The last joint of a robot arm needs a housing that also carries the tool. Datum: the drive's seat on its axis; "front" is the output side.

- Drive, entering from the front: 93.9 mm body, 115 mm flange on the seat, twelve M4 on 102 mm, one 4 mm pin. Its tail, 92 mm across, ends 108 mm behind the seat.
- The next link turns past at 26 mm in front.
- A round cap, 156 mm across, closes the rear at 96 mm behind: 126 mm spigot, six M4 on 141 mm.
- Tool face to ISO 9409-1-50-4-M6, looking sideways: 100 mm from the axis, centred 40 mm behind the seat. A lead passes through it.
- Loads: 157 N m peak about the axis; up to 157 N m of bending at the tool face.
- 12 a year.

A barrel with a side neck and an inner ring would waste most of a solid block, and twelve a year don't justify a steel mould. Sand casting in A356 gives it in one piece. One core forms the inside and runs out through both ends and the tool bore.

Barrel walls are 5 mm, draft is 1.3°, and machined bores get 2.5 mm of stock; on the flat faces the draft makes it 1.5 to 3.5 mm. The outside is about 156 mm, to run into the cap.

A 10 mm thick inner ring takes the drive: bored 94 mm to centre it and tapped for its M4 screws. Over the neck, whose bore cuts into it, the ring is 6 mm thick, so the one screw there has 6 mm of thread, 1.5 times its diameter. The front rim ends 2 mm short of the next link.

The neck is 80 mm outside and 68 inside. Bending gives 157,000 / 24,000 = 6.5 MPa, so casting sets its wall, not strength. It narrows to the tool face, where about 13 mm of metal holds the M6 threads. Cast to 63 mm at its raw end, the taper would leave this face 65 mm across, 2 mm more than the standard's 63 mm, with only 1 mm a side to turn off. So its raw end is cast 5 mm wider, and a cut turns the edge to 63 mm h8 for 6 mm behind the face. Seats and tool face are machined.

The model, in build123d:

```python
"""Hub. z = 0 lies 5 mm in front of the brief's datum, the seat in the casting; z looks to the front, and x to the tool face."""

import functools
import math
from dataclasses import dataclass
from build123d import *

PITCH = {3: 0.5, 4: 0.7, 5: 0.8, 6: 1, 8: 1.25, 10: 1.5, 12: 1.75, 20: 2.5}  # ISO 261
CLEAR = {3: 3.4, 4: 4.5, 5: 5.5, 6: 6.6, 8: 9, 10: 11, 12: 13.5}  # ISO 273, medium
COUNTERBORE = {3: 6.5, 8: 15, 10: 18}
CAP_HEAD = {3: 5.5, 4: 7, 5: 8.5, 6: 10, 8: 13, 10: 16, 12: 18}  # ISO 4762
CAP_KEY = {3: 2.5, 4: 3, 5: 4, 6: 5, 8: 6, 10: 8, 12: 10}
BUTTON_HEAD = {3: 5.7, 4: 7.6, 5: 9.5, 6: 10.5, 8: 14}  # ISO 7380
SUNK_HEAD = {4: 9, 5: 11.2, 6: 13.4, 8: 17.9}  # ISO 10642
SMALL_KEY = {3: 2, 4: 2.5, 5: 3, 6: 4, 8: 5}
CAP = "ISO4762"
BUTTON = "ISO7380"
ONE_WAY = "one-way security screw"
HIGH = (Align.CENTER, Align.CENTER, Align.MAX)
UP = (0, 0, 1)
RIGHT = (1, 0, 0)
FLIP = Rot(180, 0, 0)


def at(x, y, z, way=UP):
    """A place whose z points along way."""
    return Plane((x, y, z), z_dir=way).location


def circle_of(pcd, count, z=0, start=0, way=UP):
    """Places on a bolt circle."""
    return [Rot(0, 0, start + k * 360 / count) * at(pcd / 2, 0, z, way) for k in range(count)]


def within(frames, places):
    """The places, repeated in each frame."""
    return [frame * place for frame in frames for place in places]


def seen_from(frame, places):
    return [frame.inverse() * place for place in places]


def outline(plane, *corners):
    """A face through corners (u, v). A third number rounds the corner, or chamfers it if negative."""
    with BuildSketch(plane) as sketch:
        Polygon(*[corner[:2] for corner in corners], align=None)
        for u, v, size in [corner for corner in corners if len(corner) > 2]:
            vertex = sketch.vertices().sort_by_distance((u, v, 0))[0]
            fillet(vertex, size) if size > 0 else chamfer(vertex, -size)
    return sketch.sketch


def half_section(*corners):
    """The half section of a round piece, from corners (diameter, z), to revolve about z."""
    return outline(Plane.XZ, *[(corner[0] / 2, *corner[1:]) for corner in corners])


def bore(places, d, depth, start=0):
    """Holes along -z of each place, from start below it."""
    with Locations(*[place * Pos(0, 0, -start) for place in places]):
        Cylinder(d / 2, depth, align=HIGH, mode=Mode.SUBTRACT)


@dataclass
class Screws:
    """A set of like screws; each place is the middle of the face that bears on the work."""

    standard: str
    d: int
    length: int
    places: list

    part = property(lambda self: make_screw(self.standard, self.d, self.length))

    def passing(self, frame, depth, start=0):
        """Clearance holes in the piece that stands at frame."""
        bore(seen_from(frame, self.places), CLEAR[self.d], depth, start)

    def tapped(self, frame, start, depth):
        bore(seen_from(frame, self.places), self.d, depth, start)

    def countersunk(self, frame, depth):
        with Locations(*seen_from(frame, self.places)):
            CounterSinkHole(CLEAR[self.d] / 2, SUNK_HEAD[self.d] / 2, depth, 90)

    def counterbored(self, frame, depth):
        self.passing(frame, depth)
        bore(seen_from(frame, self.places), COUNTERBORE[self.d], self.d + 1, -self.d - 1)

    def threads(self, frame, start, depth, some=slice(None)):
        """The tapped holes of a bought unit that stands at frame."""
        return [thread(place, self.d, start, depth) for place in seen_from(frame, self.places[some])]


def thread(place, d, start, depth, male=False, pitch=None):
    ends = [[round(v, 3) for v in (place * Pos(0, 0, -z)).position] for z in (start, start + depth)]
    return {"male": male, "d": d, "pitch": pitch or PITCH[d], "from": ends[0], "to": ends[1]}


@functools.cache
def make_screw(standard, d, length):
    shank = [(0, -length), (d, -length, -0.1 * d)]
    if standard == CAP:
        top, key, head = d, CAP_KEY[d], [(d, 0), (CAP_HEAD[d], 0), (CAP_HEAD[d], d, -0.1 * d)]
    elif standard in (BUTTON, ONE_WAY):
        top, key, head = 0.55 * d, SMALL_KEY[d], [(d, 0), (BUTTON_HEAD[d], 0), (BUTTON_HEAD[d], 0.1 * d), (1.4 * d, 0.4 * d), (0.85 * d, 0.55 * d)]
    else:
        top, key, head = 0, SMALL_KEY[d], [(d, (d - SUNK_HEAD[d]) / 2), (SUNK_HEAD[d], 0)]
    with BuildPart() as screw:
        revolve(half_section(*shank, *head, (0, top)), Axis.Z)
        with BuildSketch(Plane.XY.offset(top)):
            if standard == ONE_WAY:
                Rectangle(2 * d, 0.2 * d)
            else:
                RegularPolygon(key / 2, 6, major_radius=False)
        extrude(amount=-0.45 * d, mode=Mode.SUBTRACT)
    return screw.part


DRUM_X = 0
DRUM_Y = -50
DRUM_AT = Pos(DRUM_X, DRUM_Y, 0)
SHOULDER_Z, UPPER_ARM, FOREARM = 780, 750, 260
POSE_A1, POSE_A2, POSE_A3, POSE_A5 = -7, 50, 115, 173  # turned from +x, leaning from upright, folded from straight, turned from the arm's plane
POSE_A4 = POSE_A3 - POSE_A2  # from straight; the hub stands upright
A2_FACE = 62
A3_FACE = 196
A4_FACE = 255
HUB_OFFSET = 335
A5_FACE = 48  # above axis 4
DRUM_TOP = 395
DRIVE_PLATE_T = 25.4
DRIVE_PLATE_TOP = DRUM_TOP + DRIVE_PLATE_T
WALL, STOCK, PRINT, FACE_OVER, CAP_SEAT_L = 5, 2.5, 30, 16, 20  # castings: wall, machining stock, core prints, reach of the cuts
JOINT_GAP = 2
HUB_D, TOOL_FACE, TOOL_NECK_D, TOOL_AXIS = 156, 100, 80, 45
TOOL_FACE_D = 63
TOOL_PCD = 50
TOOL_PILOT = 31.5
TOOL_PILOT_DEPTH = 6.5
TOOL_EDGE_L = 6  # the tool face's edge is turned to h8 over this length
TOOL_PIN = 6
BEAM_ROOT_T = 12
HOUSING_FLANGE_T, HOUSING_WALL_T = 5, 10
EFFICIENCY = 0.7
CLOCK_PIN = 4
CLOCK_TURN = 15
CUP_TOP = 14
THERMAL_PAD_T = 0.5


@dataclass(frozen=True)
class Drive:
    """A hollow strain wave unit with its frameless motor. z = 0 is the seat of the unit's flange, the output looks up.."""

    label: str
    size: int
    ratio: int
    rated: int  # the reducer's, N m
    peak: int  # at the joint, as the board limits the current
    flange_d: int
    flange_t: int
    pcd: int
    screw: int
    body_d: int
    depth: float
    face: int
    input_end: float
    bore: int
    shaft_d: int
    output_d: int
    output_pcd: int
    input_d: int
    input_pcd: float
    input_screw: int
    stator_d: int
    stack: int
    winding: float
    gap_d: int
    rotor_bore: int
    rotor_seat: int  # length of the shaft's body, which its screws pass
    sleeve_d: int  # the motor housing's pilot in its casting
    seat_t: int  # the casting's tapped ring
    torque: float  # the motor's, all day
    rpm: int
    amps: int
    lead_d: float
    brake: float  # holding torque
    brake_l: int

    rim = property(lambda self: self.face - JOINT_GAP)
    output_depth = property(lambda self: 1.5 * self.screw)  # of the output's threads
    pilot = property(lambda self: self.shaft_d + 12)  # the tube flange, which centres the next link
    stack_top = property(lambda self: self.input_end - 3)
    shaft_back = property(lambda self: self.input_end - self.rotor_seat)
    wall = property(lambda self: self.shaft_back - 7)
    back = property(lambda self: self.wall - HOUSING_WALL_T)
    reader_post = property(lambda self: self.brake_l + 7)
    reader = property(lambda self: self.back - self.reader_post)
    cup_top = property(lambda self: self.reader - CUP_TOP)
    board = property(lambda self: self.cup_top - THERMAL_PAD_T)
    tube_end = property(lambda self: self.board - 4)
    holds = property(lambda self: min(self.rated, int(self.torque * self.ratio * EFFICIENCY)))
    speed = property(lambda self: 6 * self.rpm / self.ratio)


LARGE = Drive("Large", 40, 120, 382, 570, 175, 14, 158, 6, 140, 40, 30, -48, 46, 55, 118, 88, 64, 55, 4, 115, 25, 6.5, 87, 72, 31, 146, 14, 4.3, 2400, 28, 7, 9, 38)
MEDIUM = Drive("Medium", 32, 100, 137, 333, 147, 11, 132, 5, 115, 32.5, 25, -39.5, 36, 44, 97, 72, 54, 45, 4, 100, 15, 6, 75, 62, 21, 120, 12, 2.4, 2500, 16, 6, 3.2, 18)
SMALL = Drive("Small", 25, 100, 67, 157, 115, 9, 102, 4, 90, 27.5, 21, -33.5, 29, 35, 76, 57, 42, 35.5, 3, 85, 13, 5.5, 63, 51, 21, 94, 10, 1.4, 3000, 12, 5, 3.2, 18)
DRIVE_SCREWS = 12  # in the unit's flange, and in its output


@dataclass(frozen=True)
class Cap:
    """A turned cap and the end of the barrel that it closes."""

    d: int
    seat: int
    height: int
    end_d: int
    edge: int
    screws: int

    pcd = property(lambda self: (self.d + self.seat) / 2)


HUB_CAP = Cap(HUB_D, 126, 36, 126, 18, 6)
HUB_BARREL = (HUB_D, HUB_D + 1, HUB_D, 120)
SHOULDER = DRUM_AT * Rot(0, 0, POSE_A1) * Pos(0, 0, SHOULDER_Z) * Rot(90, 0, 0)
UPPER = SHOULDER * Rot(0, 0, 90 - POSE_A2)
ELBOW = UPPER * Pos(UPPER_ARM, 0, 0)
FORE = ELBOW * Rot(0, 0, POSE_A3)
TIP = FORE * Pos(FOREARM, 0, 0)
WRIST = TIP * Rot(0, 0, -90 - POSE_A4)
A1_SEAT = Pos(0, 0, DRIVE_PLATE_TOP + HOUSING_FLANGE_T)
A5_SEAT = WRIST * Pos(0, A5_FACE + SMALL.face, HUB_OFFSET) * Rot(90, 0, 0)
CASES = [DRUM_AT * A1_SEAT, UPPER * Pos(0, 0, A2_FACE + LARGE.face) * FLIP, FORE * Pos(0, 0, A3_FACE + MEDIUM.face) * FLIP, TIP * Pos(0, 0, A4_FACE - SMALL.face) * Rot(0, 0, 180), A5_SEAT * Rot(0, 0, POSE_A5)]
TOOL_FLANGE_AT = CASES[4] * Pos(TOOL_FACE, 0, -TOOL_AXIS) * Rot(0, 90, 0)
TOOL_SCREWS = Screws(CAP, 6, 22, within([TOOL_FLANGE_AT], circle_of(TOOL_PCD, 4, BEAM_ROOT_T, 45)))
TOOL_PIN_AT = TOOL_FLANGE_AT * Pos(TOOL_PCD / 2, 0, 0)


def clock_pin(pcd, z, way=UP):
    """The dowel's place on a drive's bolt circle."""
    return Rot(0, 0, CLOCK_TURN) * at(pcd / 2, 0, z, way)


DRAFT, END_DRAFT = math.tan(math.radians(1.3)), 0.04  # the ends of stubs and prints are shallow cones


def barrel_d(barrel, along):
    """A barrel's outer diameter at that distance from its rim."""
    rim, middle, end, length = barrel
    t = along / length
    return rim * (1 - t) * (1 - 2 * t) + 4 * middle * t * (1 - t) + end * t * (2 * t - 1)


def barrel_body(barrel, rim, way):
    """A barrel that runs from z = rim along way, longer than it will be."""
    points = [(barrel_d(barrel, along) / 2, rim + way * along) for along in (-20, barrel[3] / 2, barrel[3] + 20)]
    with BuildPart() as body:
        with BuildSketch(Plane.XZ):
            with BuildLine():
                Bezier(points[0], tuple(2 * b - (a + c) / 2 for a, b, c in zip(*points)), points[2])
                Polyline(points[2], (0, points[2][1]), (0, points[0][1]), points[0])
            make_face()
        revolve(axis=Axis.Z)
    return body.part


def beyond_ends(barrel, rim, way):
    """What lies beyond a barrel's stock, at each end."""
    reach = max(barrel[:3]) / 2 + 8
    ends = [(rim - way * (STOCK - 1), -way), (rim + way * (barrel[3] + STOCK - 1), way)]
    with BuildPart() as beyond:
        for z, out in ends:
            extrude(outline(Plane.YZ, (-reach, z), (0, z + out * DRAFT * reach), (reach, z), (reach, z + out * 40), (-reach, z + out * 40)), amount=reach, both=True)
    return beyond.part


def along_x(z, *corners):
    """A round body about the line along x at that height, from corners (diameter, x)."""
    with BuildPart() as body:
        revolve(outline(Plane.XZ, *[(corner[1], z + corner[0] / 2, *corner[2:]) for corner in corners]), Axis((0, 0, z), RIGHT))
    return body.part


def blended(barrels, stub, radius):
    """Barrels and a stub as one body, with a fillet where they meet."""
    with BuildPart() as body:
        add(barrels)
        add(stub)
        fillet(body.edges(Select.NEW), radius)
    return body.part


def print_end(d, z, out):
    return [(d, z), (0, z + out * END_DRAFT * d / 2)]


def cap_end(barrel, cap, end, way):
    """The room's corners from a barrel's wall, past the lip that takes the cap's screws, out into the print."""
    inner = lambda back: barrel_d(barrel, barrel[3] - back) - 2 * WALL
    return [(inner(22), end - way * 22), (cap.seat - 2 * STOCK, end - way * 11, 3), *print_end(cap.seat - 2 * STOCK, end + way * PRINT, way)]


def socket_room(drive, barrel, cap):
    """The room in a barrel that holds a drive: mouth, tapped seat ring, motor room."""
    inner = lambda z: barrel_d(barrel, drive.rim - z) - 2 * WALL
    top, low, end = STOCK - HOUSING_FLANGE_T, -HOUSING_FLANGE_T - drive.seat_t, drive.rim - barrel[3]
    with BuildPart() as room:
        revolve(half_section(*print_end(inner(drive.rim), drive.rim + PRINT, 1)[::-1], (inner(drive.rim) + 0.01, drive.rim - 2), (inner(top), top + 1, 3), (drive.sleeve_d - 2 * STOCK, top - 0.5),
                             (drive.sleeve_d - 2 * STOCK, low + 1, 2), (inner(low), low - 1, 4), (inner((low + end) / 2), (low + end) / 2), *cap_end(barrel, cap, end, -1)), Axis.Z)
    return room.part


def cap_cuts(cap, end, way):
    with BuildPart() as cuts:
        revolve(half_section((0, end - way * CAP_SEAT_L), (cap.seat, end - way * CAP_SEAT_L), (cap.seat, end, -0.5), (cap.d + FACE_OVER, end), (cap.d + FACE_OVER, end + way * 12), (0, end + way * 12)), Axis.Z)
        for place in circle_of(cap.pcd, cap.screws, end, 180 / cap.screws, (0, 0, way)):
            with Locations(place):
                Cylinder(2, 10, align=HIGH)
    return cuts.part


def socket_cuts(drive, barrel, cap):
    low = -HOUSING_FLANGE_T - drive.seat_t
    with BuildPart() as cuts:
        revolve(half_section((0, low - 2), (drive.sleeve_d, low - 2), (drive.sleeve_d, -HOUSING_FLANGE_T, -0.8), (drive.flange_d + 2, -HOUSING_FLANGE_T), (drive.flange_d + 2, drive.rim),
                             (barrel[0] + FACE_OVER, drive.rim), (barrel[0] + FACE_OVER, drive.rim + 12), (0, drive.rim + 12)), Axis.Z)
        with Locations(*circle_of(drive.pcd, DRIVE_SCREWS, -HOUSING_FLANGE_T)):
            Cylinder(drive.screw / 2, drive.seat_t + 2, align=HIGH)
        with Locations(clock_pin(drive.pcd, -HOUSING_FLANGE_T)):
            Cylinder(CLOCK_PIN / 2, drive.seat_t + 2, align=HIGH)
        add(cap_cuts(cap, drive.rim - barrel[3], -1))
    return cuts.part


@functools.cache
def hub_casting():
    end = TOOL_FACE + STOCK - 1
    with BuildPart() as skin:
        add(blended(barrel_body(HUB_BARREL, SMALL.rim, -1), along_x(-TOOL_AXIS, (0, 0), (TOOL_NECK_D, 0), (TOOL_NECK_D, end - 14), (TOOL_FACE_D + 2 * STOCK, end), (0, end + END_DRAFT * TOOL_FACE_D / 2)), 6))
        add(beyond_ends(HUB_BARREL, SMALL.rim, -1), mode=Mode.SUBTRACT)
    with BuildPart() as room:
        add(socket_room(SMALL, HUB_BARREL, HUB_CAP))
        add(along_x(-TOOL_AXIS, (0, 0), (68, 0), (68, TOOL_FACE - 14, 4), (TOOL_PILOT - 2 * STOCK, TOOL_FACE - 13), *print_end(TOOL_PILOT - 2 * STOCK, TOOL_FACE + PRINT, 1)))
    return skin.part, room.part


with BuildPart() as hub:
    add(hub_casting()[0])
    add(hub_casting()[1], mode=Mode.SUBTRACT)
    add(socket_cuts(SMALL, HUB_BARREL, HUB_CAP), mode=Mode.SUBTRACT)
    add(along_x(-TOOL_AXIS, (0, TOOL_FACE - TOOL_PILOT_DEPTH), (TOOL_PILOT, TOOL_FACE - TOOL_PILOT_DEPTH), (TOOL_PILOT, TOOL_FACE, -0.5), (TOOL_FACE_D, TOOL_FACE), (TOOL_FACE_D, TOOL_FACE - TOOL_EDGE_L), (TOOL_NECK_D, TOOL_FACE - TOOL_EDGE_L), (TOOL_NECK_D, TOOL_FACE + 10), (0, TOOL_FACE + 10)), mode=Mode.SUBTRACT)
    TOOL_SCREWS.tapped(CASES[4], BEAM_ROOT_T, 16)
    bore(seen_from(CASES[4], [TOOL_PIN_AT]), TOOL_PIN, 9)

result = hub.part
```
